Three hundred drones a year need this top deck, which closes the centre frame 35 mm above a parallel plate, under a rain cover. From its centre, x forward, it takes M3 fork screws at radii 120 and 140 mm, 17 mm either side of arms at 30° and every 60° onward, M3 posts at (±150, ±39), (±28, ±28), (107, ±29) and (130, 0), and stuck-on radios 22 mm wide at (−72, 0) and (47, ±81); each arm lifts 41 N at 650 mm. Hands must reach each arm's plugs 83 mm out and cable tie 126 mm out, leads rise at (76, 0), thick battery wires arch through at (−114, −6), and the surround, cornered at (±174, ±51), (±144, ±51), (±114, ±102), (±44, ±119), (±31, ±150) on its outside and reaching up to 3.7 mm further in at deck height, is lowered past it with controls, 44 mm wide together, reaching 23 mm inward at the nose and a 22 mm wide catch reaching 15 mm inward at the tail.

This deck works as the upper half of a sandwich. An arm's 21 N m at its screws becomes about 570 N in the plane of the plate, so flat 7075-T6, 2 mm thick and laser cut, is enough.

Access shapes the rest. Over each arm a 56 × 40 mm hatch opens onto the plugs, and a narrower 40 × 18 mm one runs on to the cable tie between the fork screws. An arm can then be unplugged with the deck in place. A 52 × 46 mm opening lets the avionics leads rise, and a 60 × 30 mm slot, turned along the battery wires, clears their arch. Hands and wires pass these openings, and an edge left square by the laser is sharp enough to cut skin and insulation, so all edges, on both faces, are broken by 0.3 mm after cutting.

The nose and tail are notched because the surround comes down with its controls and catch already fitted; a full outline would block them. Corners where hatches merge are rounded to 2 mm.

The model, in CadQuery:

```python
"""Upper plate."""

import math
import cadquery as cq

ARM_ANGLES = [30 + 60 * k for k in range(6)]
PIVOT_R = 163
RIM = [(174, 51), (144, 51), (114, 102), (44, 119), (31, 150)]
RIM_ROUND = 7
UPPER_T = 2
EDGE_BREAK = 0.3  # on both faces, for the hands and wires that pass the openings
PLATE_INSET = 3.8  # clear of the surround's inside corner
PILLAR_AT = (150, 39)  # the posts beside the nose and tail notches
HATCHES = [(83, 56, 40), (112, 40, 18)]  # over each arm's plugs and over its cable tie: radius, length, width
FORK_SCREW_X = (-43, -23)
FORK_SCREW_Y = 17
INLET_AT = (-143, -11)
BOARD_INLET_X = -86
INLET_ARCH = ((INLET_AT[0] + BOARD_INLET_X) / 2, INLET_AT[1] / 2)  # the inlet wires arch through the upper plate here
DAMPER_AT = (28, 28)
MASTS = [(107, 29), (107, -29), (130, 0)]
M3_CLEAR = 3.4


def quartered(points):
    """A closed outline, or four copies of a place, from its first quarter."""
    half = [*points, *[(-x, y) for x, y in reversed(points)]]
    return half + [(-x, -y) for x, y in half]


def on_arm(angle, along, across):
    turn = math.radians(angle)
    return (along * math.cos(turn) - across * math.sin(turn), along * math.sin(turn) + across * math.cos(turn))


FORK_SCREWS = [on_arm(a, PIVOT_R + x, y) for a in ARM_ANGLES for x in FORK_SCREW_X for y in (-FORK_SCREW_Y, FORK_SCREW_Y)]
PLATE_SCREWS = FORK_SCREWS + quartered([PILLAR_AT])


def window(length, width, radius):
    """A cutter for an opening with rounded corners, centred on the origin."""
    return cq.Workplane("XY").rect(length, width).extrude(UPPER_T).edges("|Z").fillet(radius)


def corners(body):
    """The upright edges of a body at which its outline has a kink."""
    shape = body.val()

    def kinked(edge):
        a, b = (face.normalAt(edge.Center()) for face in edge.ancestors(shape, "Face"))
        return abs(a.dot(b)) < 0.999
    return body.edges("|Z").filter(kinked)


hatches = window(52, 46, 8).translate((76, 0, 0))  # the avionics leads rise here
for radius, length, width in HATCHES:
    hatch = window(length, width, 6).translate((radius, 0, 0))
    for angle in ARM_ANGLES:
        hatches = hatches.union(hatch.rotate((0, 0, 0), (0, 0, 1), angle))
hatches = corners(hatches).fillet(2)

plate = (
    cq.Workplane("XY")
    .polyline(quartered(RIM))
    .close()
    .offset2D(-PLATE_INSET, "intersection")
    .extrude(UPPER_T)
    .edges("|Z")
    .fillet(max(RIM_ROUND - PLATE_INSET / 2, 3))
    .cut(hatches)
    .cut(window(58, 52, 5).translate((RIM[0][0], 0, 0)))  # passes the button and the socket of the nose
    .cut(window(33, 26, 3).translate((-RIM[0][0], 0, 0)))  # passes the door's catch
    .pushPoints([INLET_ARCH])
    .slot2D(60, 30, math.degrees(math.atan2(-INLET_AT[1], BOARD_INLET_X - INLET_AT[0])))
    .cutThruAll()
    .pushPoints([(0, 0)])
    .circle(24)
    .cutThruAll()
    .pushPoints(PLATE_SCREWS + MASTS + quartered([DAMPER_AT]))
    .circle(M3_CLEAR / 2)
    .cutThruAll()
)
plate = plate.faces("|Z").edges().chamfer(EDGE_BREAK)

result = plate
```
